The lower left side of a machine tool needs a skirt that hides the coolant trough but lets a chip pan be drawn out sideways. Measure y from the machine's front face, z from the floor; mm.

- Behind it runs a 40 square steel bar, z 330 to 370, with M5 threads at z 354, y 140, 860 and 1580. The skirt lies on its outer face.
- The front skirt comes round the corner and ends at y 70. The side wall starts at z 370.
- Chip pan: passes through at y 94 to 376, from z 190 to 248.
- The skirt covers the side to about y 1650 and clears an uneven floor.
- Kicks, brooms and coolant drips.
- 120 a year; it must come off for cleaning.

This is a cover, not a structure, so it is one piece of 2 mm steel sheet, laser cut, bent once and powder coated. Three M5 screws along the top hold it, and it comes off without touching the wall above.

It hangs from its upper edge, so the lower edge would flap when kicked. A 20 mm flange turned inward along the bottom stiffens it and hides the cut edge. That edge stays 20 mm above the floor.

The pan's opening is 292 × 68 mm, which leaves 5 mm at each end and above the rims. More would show the trough; less would scrape the paint when a full pan is dragged out. Its corners have a 3 mm radius. About 117 mm of sheet stays above the opening, so the skirt remains stiff where it is screwed on. The rear end is cut at a slant, 85 mm back at the foot.

The part in CadQuery (millimetres):

```python
"""Plinth left."""

import cadquery as cq

HALF_WIDTH = 1350
SHEET = 2
FLANGE = 20

CLEARANCE = {5: 5.5}  # ISO 273, medium

PLINTH_Z, PLINTH_END, PLINTH_RAKE = (20, 370), 1650, 85
POST = 70
TROUGH_Y = (105, 365)
TROUGH_TOP = 246
PAN_FLOOR = 190
PAN_Y = (TROUGH_Y[0] - 11, TROUGH_Y[1] + 11)
PLINTH_SIDE_SCREWS = [(y, 354) for y in (140, 860, 1580)]

side = cq.Workplane("YZ", origin=(-HALF_WIDTH, 0, 0))

# Bent sheet; the inside radius is the sheet thickness.
plinth = (
    cq.Workplane("XZ", origin=(0, POST, 0))
    .moveTo(-HALF_WIDTH, PLINTH_Z[1])
    .lineTo(-HALF_WIDTH, PLINTH_Z[0] + 2 * SHEET)
    .tangentArcPoint((2 * SHEET, -2 * SHEET))
    .lineTo(-HALF_WIDTH + FLANGE, PLINTH_Z[0])
    .lineTo(-HALF_WIDTH + FLANGE, PLINTH_Z[0] + SHEET)
    .lineTo(-HALF_WIDTH + 2 * SHEET, PLINTH_Z[0] + SHEET)
    .tangentArcPoint((-SHEET, SHEET))
    .lineTo(-HALF_WIDTH + SHEET, PLINTH_Z[1])
    .close()
    .extrude(POST - PLINTH_END)
)

# Raked end
plinth = plinth.cut(
    side.polyline([
        (PLINTH_END - PLINTH_RAKE, PLINTH_Z[0]),
        (PLINTH_END, PLINTH_Z[0]),
        (PLINTH_END, PLINTH_Z[1]),
        (PLINTH_END - PLINTH_RAKE, PLINTH_Z[0] + 10),
    ])
    .close()
    .extrude(FLANGE)
)

# Clearance holes
plinth = plinth.cut(
    side.pushPoints(PLINTH_SIDE_SCREWS).circle(CLEARANCE[5] / 2).extrude(SHEET)
)

# for the chip pan
pan_opening = (
    cq.Workplane("XY")
    .box(
        SHEET,
        PAN_Y[1] - PAN_Y[0] + 10,
        TROUGH_TOP + 7 - (PAN_FLOOR - 5),
        centered=False,
    )
    .edges("|X")
    .fillet(3)
    .translate((-HALF_WIDTH, PAN_Y[0] - 5, PAN_FLOOR - 5))
)
plinth = plinth.cut(pan_opening)

result = plinth
```
